Under each corner of a drone, three rubber balls carry a camera frame. This part holds the balls' lower ends. Positions are from midway between its two screws: x along their line, y away from the hub.

- Bracket foot above it: 37 x 10 mm, centred on the datum, with M2.5 threads at x = ±15.
- Balls: 15 mm across, standing on its top face at (-11.5, 19), (8.5, 19) and (-0.5, 47). Each buttons into an 8 mm hole with a groove for 3 mm.
- Folded for transport, an arm hangs down past the plate: a tube 27 mm across, its centre at (-22.3, 56.5).
- Two of the four corners are mirror images; one part should serve all.
- Load: 32 N downward in a hard landing, shared by the balls.
- Outdoors. 12,000 a year.

The balls' grooves ask for 3 mm, and everything lies in one plane: a plate of phenolic laminate, drilled and routed. It has no countersinks and no marked face, so turned over it fits the mirrored corners, and one routing job makes all four.

Three 8 mm holes take the balls and two 2.7 mm holes the screws. The plate overhangs the foot like a shelf, and the load pulls it down from the foot, so it bends most at the screws. There 33 mm of width remain beside the holes, and the balls' load acts 28 mm out: 32 × 28 / 50 mm³ = 18 MPa, which is low for the laminate. Beyond the first two balls it tapers toward the third, where only a third of the load is left. The taper also clears the folded arm's tube, by just under 2 mm. The corners are rounded by 5 to 20 mm. On the hub's side the plate runs on 38 mm past the screws.

The part in FreeCAD (millimetres):

```python
"""Lower damper plate.

x and y count from the middle of the hub: the point midway between the screws lies at (111.5, 98). The underside is at z = 0.
"""

import math

import FreeCAD as App
import Part
from FreeCAD import Vector

FREE = {2.5: 2.7, 3: 3.2, 4: 4.2}
HANGER_Y = 103
HANGER_T = 10
FOOT_SCREWS = (96.5, 126.5)
DAMPERS, DAMPER_NECK, DAMPER_PLATE = ((100, 117), (120, 117), (111, 145)), 8, 3


def outline(*corners):
    """A polygon from corners (u, v, radius)."""
    points = [Vector(u, v, 0) for u, v, radius in corners]
    arcs = []
    for i, (u, v, radius) in enumerate(corners):
        corner = points[i]
        back = (points[i - 1] - corner).normalize()
        ahead = (points[(i + 1) % len(points)] - corner).normalize()
        half = back.getAngle(ahead) / 2
        reach = radius / math.tan(half)
        middle = (back + ahead).normalize() * (radius / math.sin(half) - radius)
        arcs.append((corner + back * reach, corner + middle, corner + ahead * reach))
    edges = []
    for arc, following in zip(arcs, arcs[1:] + arcs[:1]):
        edges.append(Part.Arc(*arc).toShape())
        edges.append(Part.LineSegment(arc[2], following[0]).toShape())
    return Part.Face(Part.Wire(edges))


def discs(d, *centres):
    return [Part.makeCylinder(d / 2, DAMPER_PLATE, Vector(x, y, 0)) for x, y in centres]


corners = [(95, 60, 6), (131, 60, 6), (131, 122, 20), (119, 153, 6), (104, 153, 5), (102, 134, 6), (91, 124, 6)]
screws = [(x, HANGER_Y - HANGER_T / 2) for x in FOOT_SCREWS]

part = outline(*corners).extrude(Vector(0, 0, DAMPER_PLATE))
part = part.cut(discs(DAMPER_NECK, *DAMPERS) + discs(FREE[2.5], *screws))

result = part
Part.show(result)
```
